The inner tube of a telescopic arm hangs from two guide blocks, and this part connects them. Heights z are from 680 mm above the tube's foot; x = 0 is the tube's middle.

- Tube: 40 mm square, 3 mm wall, ending at z = 185 with an open top where hoses enter. M5 screws come from inside at z = 15, 70 and 135.
- Blocks: 34 mm wide, centred at z = 30 and 150, each with four M4 threads on a 26 x 26 pattern, 6 mm deep.
- A cable chain's end fitting, 20 mm tall, needs two M3 threads at x = ±14.2, z = 213, on the tube's side.

Everything runs inside a channel 46 mm wide. The 5 kg load hangs about 0.94 m below the blocks, so hard traverse braking gives some 55 N m. 200 pieces a year.

Block screws must go in from the tube's side, and the tube then covers them, so their heads have to disappear. An 8 mm plate allows a 4.6 mm counterbore for the M4 heads with 3.4 mm left under them. An 8 mm screw then reaches 4.6 mm into the block's 6 mm thread.

The same 8 mm gives the three M5 screws from inside the tube a full thread. They sit on the centre line, between the rows of block screws.

I make the plate 36 mm wide: a little over the blocks, and 5 mm clear of the channel on each side. It is 225 mm long and stands 40 mm above the tube. The chain fitting goes on that tongue, which leaves the tube's mouth open for the hoses.

With the blocks 120 mm apart, 55 N m becomes about 460 N on each. The plate is 6061, milled in two set-ups and left bare.

The model, in CadQuery:

```python
"""Product slide plate, drawn lying flat: the brief's heights z run along y here, and z = 0 is the face that the tube lies on."""

import cadquery as cq

BOTH = (-1, 1)
CLEAR = {3: 3.4, 4: 4.5, 5: 5.5, 6: 6.6, 8: 9, 10: 11, 12: 13.5}
HEAD = {3: 5.5, 4: 7, 5: 8.5, 6: 10, 8: 13, 10: 16, 12: 18}
GUIDE_15 = {"along": 26, "across": 26}
PRODUCT = "Product"
RAM_Z = 245
SLIDE_W, SLIDE_T, SLIDE_Z0, SLIDE_Z1, SLIDE_BLOCK_Z, SLIDE_SCREW_Z = 36, 8, 680, 905, (710, 830), (695, 750, 815)
ARM_CHAIN = {PRODUCT: {"high": 20, "wide": 34, "fixed": 572, "moving": 88, "screw": 3, "on_side": True}}
CHAIN_PLAY = 0.2
CHAIN_END_L = 20
CHAIN_CHEEK = 8
ARM_CHAIN_Z = 644


def square(a, b=None):
    """The corners of a hole pattern, a by b."""
    return [(i * a / 2, k * (b or a) / 2) for i in BOTH for k in BOTH]


def block_holes(middles, a=GUIDE_15["along"], b=GUIDE_15["across"]):
    return [(u + i, v + k) for u, v in middles for i, k in square(a, b)]


def chain_end_size(chain):
    """Width and depth inside a chain's end bracket, and half the pitch of its screws."""
    across, deep = (chain["high"], chain["wide"]) if chain["on_side"] else (chain["wide"], chain["high"])
    return across + 2 * CHAIN_PLAY, deep + 2 * CHAIN_PLAY, across / 2 + CHAIN_PLAY + CHAIN_CHEEK / 2


arm = PRODUCT
RAM_CHAIN_Z = ARM_CHAIN_Z + ARM_CHAIN[arm]["fixed"] - ARM_CHAIN[arm]["moving"] + CHAIN_END_L / 2 - RAM_Z

half = chain_end_size(ARM_CHAIN[arm])[2]
plate = (
    cq.Workplane("XY", origin=(0, 0, -SLIDE_T))
    .box(SLIDE_W, SLIDE_Z1 - SLIDE_Z0, SLIDE_T, centered=(True, False, False))
    .edges("|Z")
    .fillet(2)
    .faces(">Z")
    .workplane(origin=(0, 0, 0))
    .pushPoints(block_holes([(0, z - SLIDE_Z0) for z in SLIDE_BLOCK_Z]))
    .cboreHole(CLEAR[4], HEAD[4] + 0.8, 4.6)
    .faces(">Z")
    .workplane(origin=(0, 0, 0))
    .pushPoints([(0, z - SLIDE_Z0) for z in SLIDE_SCREW_Z])
    .hole(5)
    .faces(">Z")
    .workplane(origin=(0, 0, 0))
    .pushPoints([(k * half, RAM_CHAIN_Z - SLIDE_Z0) for k in BOTH])
    .hole(ARM_CHAIN[arm]["screw"])
)

result = plate
```
